On each pulley shaft of a linear slide, something must keep the belt pulley centred between two ball bearings and off their seals. On each side there is a 3.0 mm gap between the pulley's hub and the bearing's side face. The bearings seat against shoulders on the shaft.

The shaft is 13.98 mm in diameter there. The bearing's inner ring, which turns with it, reaches out to 17.1 mm diameter, and the standing outer ring with its seal begins at 17.6 mm. The shaft turns at up to 1,000 rpm, and only the belt's slight sideways drift loads the part. With two pulleys in a slide, 1,600 are needed a year.

A plain ring does this job. It turns with the shaft and may touch only the bearing's inner ring, so its outside diameter is 17 mm. That stays within the inner ring and leaves 0.3 mm all round to the seal.

The bore is 14.1 mm, an easy slide over the 13.98 mm shaft. The ring is 2.9 mm long in the 3.0 mm gap. The remaining 0.1 mm means that the bearings seat on the shaft's shoulders and are not held off by the ring.

It is turned, drilled and parted from free-cutting steel bar, then blackened against rust. The inner and outer edges at one end have 0.3 mm chamfers.

The model, in FreeCAD:

```python
"""Pulley spacer. Keeps the pulley in the middle and off the bearing's seal."""

import FreeCAD as App
import Part
from FreeCAD import Vector

RAIL_W = 60
CHEEK_T = 12
CHEEK_X = RAIL_W / 2 - CHEEK_T  # inner face
BEARING_W = 8
POCKET_H = 6
SHOULDER_X = CHEEK_X + POCKET_H - BEARING_W
PULLEY_BORE = 14  # H7
HUB_W = 26
COLLAR_D, COLLAR_BORE, COLLAR_T = 17, PULLEY_BORE + 0.1, SHOULDER_X - HUB_W / 2 - 0.1  # spacers between the pulley and the bearings' inner rings
SPACER_EDGE = 0.3

spacer = Part.makeCylinder(COLLAR_D / 2, COLLAR_T)
spacer = spacer.cut(Part.makeCylinder(COLLAR_BORE / 2, COLLAR_T + 2, Vector(0, 0, -1)))
top_edges = [e for e in spacer.Edges if abs(e.CenterOfMass.z - COLLAR_T) < 1e-4]
spacer = spacer.makeChamfer(SPACER_EDGE, top_edges)

result = spacer
Part.show(result)
```
